Hold a GPS module and the video antenna at a drone's tail. Datum: midway between two standoffs, on top of a lower mount that shares them; x forward, z up, in mm.

- Standoffs are 5.0 across, at y ±10. A roof plate closes the space at z 22 and ends at x −3.4.
- The GPS module is 18 × 18 and up to 7 thick. It needs open sky and should lie level when the drone flies 20° nose-down. It must go in and out without tools.
- The video antenna has a soft-sleeved stem, 3.1 to 3.5 thick. It should lean back and clear the roof.
- The lower mount's arms lie below z 0, and outside y ±12 behind x −9. Between them the receiver's T antenna crosses the tail at x −14.3, z −5; its soft legs are bowed into eyes in the arms by hand.
- Nothing may reach behind x −29, the end of the drone's arms.
- Both leads run forward.
- Crashes are frequent, and the part must not screen radio.
- 600 yearly.

Two sleeves, 22 mm high, fill the space under the roof, so the plate holds the mount without screws. Their bores are 5.2 mm, and the part is printed with them upright so that they come out round. PA12 passes radio and is tough enough for crashes, and no mould has to be paid for.

The tray leans back 20°, so it is level in forward flight. It holds the module behind the roof and ends at x −27.7. The module has 0.2 mm of play a side, and four round ribs take that up. The ribs start 3 mm above the floor, where the wall can spring. A lip on each side catches it by 0.3 mm, only over the middle 5 mm of the wall, away from the stiff corners. A finger pushes it out through a 12 mm hole. The receiver's antenna crosses about 5 mm below this hole, so one of its soft legs is first drawn out of its eye by hand.

Above, a slit tube leans back 40° and grips the antenna with three ribs. A notch below it passes the leads.

The part in CadQuery (millimetres):

```python
"""GPS mount. Two unbroken sleeves from the receiver mount to the top plate, with the GPS tray and the video antenna's tube between them."""

import cadquery as cq
from math import cos, radians, sin, tan

RIB_R, RIB_GRIP, RIB_PLAY = 0.8, 0.1, 0.2  # a side: the wall stands clear and round ribs grip
STANDOFF_L = 25.0
LEAD_IN = 0.3
TAIL_POST = (-80.6, 10.0)
STANDOFF_D = 5.0  # over the knurl
SLEEVE_D = 7.6
SLEEVE_BORE_D = STANDOFF_D + 0.2  # a push fit as printed
RECEIVER_H = 3.0
GPS_H = STANDOFF_L - RECEIVER_H  # the top plate holds both mounts down
STEM_RIBS, STEM_GRIP_D = 3, 3.0  # for the soft sleeves of antenna stems and legs of 3.1 to 3.5
GPS_MODULE, GPS_DEPTH = 18.0, 7.3  # 18 x 18 GPS module
GPS_SIZE = GPS_MODULE + 2 * RIB_PLAY
GPS_RIB_PITCH, PUSH_OUT_D = 6.0, 12.0
GPS_RIB_Z = 3.0  # the ribs start this far above the floor, so that the wall springs behind them
TRAY_WALL, TRAY_FLOOR, TRAY_TILT = 1.5, 1.5, 20.0
TRAY_CORNER = (-24.7, -3.4)  # rear edge of the floor
TRAY_L = 25.5
LIP_X, LIP_L, LIP_H, LIP_RIDGE_H, LIP_END_SLOPE = 3.5, 11.5, 1.2, 2.0, 35.0
LIP_CATCH, LIP_LAND = 0.3, 0.3  # over the module's edge, with a 45 degree underside
CATCH_L = 5.0  # each lip overhangs only in the middle of its wall, away from the stiff corners
CABLE_NOTCH_W, CABLE_NOTCH_Z = 5.0, 8.5  # for the GPS and antenna leads
GPS_WEB_X, GPS_WEB_T, GPS_WEB_Z = -3.5, 2.0, 3.8
TUBE_D, TUBE_LEAN, TUBE_L = 7.0, 40.0, 16.0
TUBE_X, BRIDGE_Z = -3.0, 14.0  # where the tube's axis leaves the underside of the bridge
TUBE_BORE_D = 3.7
TUBE_SLIT_W = 0.8
BRIDGE_T, BRIDGE_W, BRIDGE_L, BRIDGE_R = 4.0, 23.0, 7.3, 1.5
TUBE_BLEND_R = 1.0
GUSSET_W, GUSSET_H = 3.0, 5.5  # between the bridge and each sleeve
UP = (True, True, False)
FORWARD_UP = (False, True, False)

SLEEVES = [(0, side * TAIL_POST[1]) for side in (1, -1)]


def leaning(part, x, z, angle):
    """An upright part, leaned back about its origin and moved to x, z."""
    return part.rotate((0, 0, 0), (0, 1, 0), -angle).translate((x, 0, z))


def behind(x):
    """The space behind an upright plane."""
    return cq.Workplane("YZ", origin=(x, 0, 0)).rect(100, 100).extrude(-100)


def ribbed_bore(d):
    """A bore whose ribs, above the bridge, grip an antenna."""
    ribs = (
        cq.Workplane(origin=(0, 0, BRIDGE_L))
        .polarArray(STEM_GRIP_D / 2 + RIB_R, 180, 360, STEM_RIBS)
        .circle(RIB_R)
        .extrude(TUBE_L)
    )
    return cq.Workplane().circle(d / 2).extrude(TUBE_L, both=True).cut(ribs)


def gps_tray():
    """An open tray that leans back. The module goes in front edge first and snaps past a lip on each side; ribs grip it, and a finger pushes it out through the floor."""
    floor = (*TRAY_CORNER, TRAY_TILT)
    tilt = radians(TRAY_TILT)
    mouth = GPS_SIZE / 2
    middle = TRAY_WALL + mouth  # of the module, along the floor
    seat_x = TRAY_CORNER[0] + middle * cos(tilt) - TRAY_FLOOR * sin(tilt)
    front_x = seat_x + mouth * cos(tilt)
    width, height = GPS_SIZE + 2 * TRAY_WALL, TRAY_FLOOR + GPS_DEPTH

    block = cq.Workplane().box(TRAY_L, width, height, centered=FORWARD_UP)
    pocket = cq.Workplane(origin=(TRAY_WALL, 0, TRAY_FLOOR)).box(TRAY_L, GPS_SIZE, GPS_DEPTH, centered=FORWARD_UP)
    web = cq.Workplane(origin=(GPS_WEB_X, 0, GPS_WEB_Z)).box(
        GPS_WEB_T, 2 * TAIL_POST[1], BRIDGE_Z - GPS_WEB_Z, centered=FORWARD_UP
    )
    push_out = cq.Workplane(origin=(seat_x, 0, 0)).circle(PUSH_OUT_D / 2).extrude(TRAY_L, both=True)

    ribs = (
        cq.Workplane(origin=(middle, 0, TRAY_FLOOR + GPS_RIB_Z))
        .rarray(GPS_RIB_PITCH, GPS_MODULE + 2 * (RIB_R - RIB_GRIP), 2, 2)
        .circle(RIB_R)
        .extrude(GPS_DEPTH - GPS_RIB_Z)
        .edges("%CIRCLE")
        .chamfer(RIB_GRIP + LEAD_IN)
    )

    catch = GPS_MODULE / 2 - LIP_CATCH
    rise = mouth - catch
    catches = (
        cq.Workplane("YZ", origin=(middle, 0, height))
        .polyline([(mouth, LIP_RIDGE_H), (catch, rise + LIP_LAND), (catch, rise), (mouth, 0)])
        .close()
        .extrude(CATCH_L / 2, both=True)
    )
    lips = (
        cq.Workplane("YZ", origin=(LIP_X, 0, height))
        .polyline([(width / 2, 0), (width / 2, LIP_H), (mouth, LIP_RIDGE_H), (mouth, 0)])
        .close()
        .extrude(LIP_L)
        .cut(leaning(cq.Workplane().box(50, 50, 50, centered=UP), LIP_X, height, LIP_END_SLOPE))
        .union(catches)
    )
    lips = lips.union(lips.mirror("XZ", (0, 0, 0)))

    notch = (
        cq.Workplane("YZ", origin=(0, 0, BRIDGE_Z))
        .slot2D(2 * (BRIDGE_Z - CABLE_NOTCH_Z) + CABLE_NOTCH_W, CABLE_NOTCH_W, 90)
        .extrude(-TRAY_L / 2)
    )
    return (
        leaning(block, *floor)
        .intersect(behind(GPS_WEB_X + GPS_WEB_T / 2))
        .union(web)
        .cut(leaning(pocket, *floor).intersect(behind(front_x)))
        .union(leaning(ribs, *floor))
        .cut(push_out)
        .union(leaning(lips, *floor))
        .cut(notch)
    )


def antenna_tube():
    """A slit tube that springs over the video antenna's stem and grips it with its ribs, on a bridge that leans back."""
    blend = (BRIDGE_T, BRIDGE_T, TUBE_L / 2)  # holds only the edges where the tube meets the bridge
    slit = cq.Workplane(origin=(0, 0, BRIDGE_L)).box(TUBE_D, TUBE_SLIT_W, TUBE_L, centered=FORWARD_UP)
    upright = (
        cq.Workplane()
        .slot2D(BRIDGE_W, BRIDGE_T, 90)
        .extrude(BRIDGE_L, both=True)
        .faces(">Z")
        .edges()
        .fillet(BRIDGE_R)
        .union(cq.Workplane().circle(TUBE_D / 2).extrude(TUBE_L, both=True))
        .edges(cq.selectors.BoxSelector(tuple(-c for c in blend), blend, boundingbox=True))
        .fillet(TUBE_BLEND_R)
        .cut(ribbed_bore(TUBE_BORE_D))
        .faces(">Z")
        .workplane(origin=(0, 0, TUBE_L))
        .cskHole(STEM_GRIP_D / 2, TUBE_BORE_D + 2 * LEAD_IN, 60, depth=TUBE_D)
        .cut(slit)
    )
    part = leaning(upright, TUBE_X, 0, TUBE_LEAN).cut(cq.Workplane().rect(100, 100).extrude(-50))
    gusset = (
        cq.Workplane("XZ")
        .polyline([(TUBE_X, 0), (0, 0), (0, GUSSET_H), (TUBE_X - GUSSET_H * tan(radians(TUBE_LEAN)), GUSSET_H)])
        .close()
        .extrude(GUSSET_W / 2, both=True)
    )
    for side in (1, -1):
        part = part.union(gusset.translate((0, side * (BRIDGE_W - BRIDGE_T - GUSSET_W) / 2, 0)))
    return part


tray, tube = gps_tray(), antenna_tube()
from_below = cq.Plane(origin=(0, 0, 0), xDir=(1, 0, 0), normal=(0, 0, -1))

result = (
    cq.Workplane()
    .pushPoints(SLEEVES)
    .circle(SLEEVE_D / 2)
    .extrude(GPS_H)
    .union(tray)
    .union(tube.translate((0, 0, BRIDGE_Z)))
    .copyWorkplane(cq.Workplane(from_below))
    .pushPoints(SLEEVES)
    .cskHole(SLEEVE_BORE_D, SLEEVE_BORE_D + 2 * LEAD_IN, 90)
)
```
